The undriven axle of a rail cart turns with two wheels and runs in a bearing at each end. From the cart's middle, each wheel's hub covers 658 to 778 mm, with a bore of 101.3 mm. A bearing sleeve with a bore of 100.6 follows; its inner lip must land on the axle's end face at 876 mm, which sets the gauge. A disc is held on each end by three M10 screws on a 48 mm circle. The wheel bears on the rail at 743 mm and the bearing stands at 868 mm, with up to 63 kN. Rail joints add a fifth, and the flange can push sideways with 6.4 kN at 175 mm radius. The load reverses with every turn. Hubs and sleeves must hold without loosening. One is needed per cart, 120 a year.

Bending governs: 63 kN × 0.125 m × 1.2 + 6.4 kN × 0.175 m = 10.6 kN m, fully reversed. I choose 42CrMo4 and cut nothing across the bar, since a keyway would start a crack. The hubs hold by friction on seats of 101.39 mm, a press of 0.09. The sleeves sit on 100.66 mm, a press of 0.06.

The stock is 101.6 mm ground bar, sawn to 1,752 mm. The sleeve's seat is smaller than the hub's bore, so a hub slides freely over it before it meets its own. Except at the very ends, less than 0.5 mm a side is ground away.

Shallow reliefs flank each hub seat, and the hub overhangs it by 3 mm at both ends, which keeps the hub's edge off the highly stressed surface. Stress in the relief is 106 MPa. The end faces serve as shoulders, and a 2 mm nose at 30° leads the parts on.

CAD program (CadQuery, mm):

```python
"""Idle axle."""

import math
import cadquery as cq

GAUGE = 1435
SIDE_PLAY = 11
FLANGE_T = 20
WHEEL_X = (GAUGE - SIDE_PLAY) / 2 - FLANGE_T  # back of the wheel
SIDES = (-1, 1)
PITCH = {3: 0.5, 4: 0.7, 5: 0.8, 6: 1, 8: 1.25, 10: 1.5, 12: 1.75, 16: 2, 20: 2.5}
WEB_X = 868
AXLE_D, HUB_BORE, JOURNAL_BORE = 101.6, 101.3, 100.6
HUB_PRESS, JOURNAL_PRESS = 0.09, 0.06  # a hub holds 9 kN m by its press, five times the starting torque; no mill here could cut a keyseat in the axle
WAIST_L, WAIST_RUN, OVERHANG = 30, 4, 3  # hubs overhang their seats, which stand between reliefs; these are as deep as the grinder goes
NOSE_L = 2
NOSE_ANGLE = 30
LIP_T = 6
HUB_SEAT, JOURNAL_SEAT = HUB_BORE + HUB_PRESS, JOURNAL_BORE + JOURNAL_PRESS
HUB_FROM = -34
HUB_TO = 86
AXLE_BEARING = (110, 150, 30)
JOURNAL_END = WEB_X + AXLE_BEARING[2] / 2 - 1  # short of the ring, so that the end disc clamps it
AXLE_HALF = JOURNAL_END - LIP_T
END_SCREWS = 3
END_SCREW_R = 24
END_TAP = 26
HUB_SEAT_XS = (WHEEL_X + HUB_FROM + OVERHANG, WHEEL_X + HUB_TO - OVERHANG)


def raised(diameter, low, high):
    """A seat, with the ramps that lead up to it from the reliefs."""
    return [(JOURNAL_SEAT / 2, low - WAIST_RUN), (diameter / 2, low), (diameter / 2, high), (JOURNAL_SEAT / 2, high + WAIST_RUN)]


def axle_end():
    """The ground profile of an end of the axle, from the bar's skin outward: relief, hub seat, sleeve seat and nose."""
    start = HUB_SEAT_XS[0] - WAIST_L
    return [
        (AXLE_D / 2, start),
        (JOURNAL_SEAT / 2, start + 2 * WAIST_RUN),
        *raised(HUB_SEAT, *HUB_SEAT_XS),
        (JOURNAL_SEAT / 2, AXLE_HALF - NOSE_L),
        (JOURNAL_SEAT / 2 - NOSE_L * math.tan(math.radians(NOSE_ANGLE)), AXLE_HALF),
        (0, AXLE_HALF),
    ]


def tap(body, size, depth, side):
    """The blind threads in one end, with their core holes three pitches deeper."""
    for diameter, deep in [(size, depth), (size - PITCH[size], depth + 3 * PITCH[size])]:
        drills = (
            cq.Workplane("XY", origin=(0, 0, side * AXLE_HALF))
            .polarArray(END_SCREW_R, -90, 360, END_SCREWS)
            .circle(diameter / 2)
            .extrude(-side * deep)
        )
        body = body.cut(drills)
    return body


end = axle_end()
section = [(radius, -z) for radius, z in end] + end[::-1]

result = cq.Workplane("XZ").polyline(section).close().revolve(360, (0, 0), (0, 1))
for side in SIDES:
    result = tap(result, 10, END_TAP, side)
```
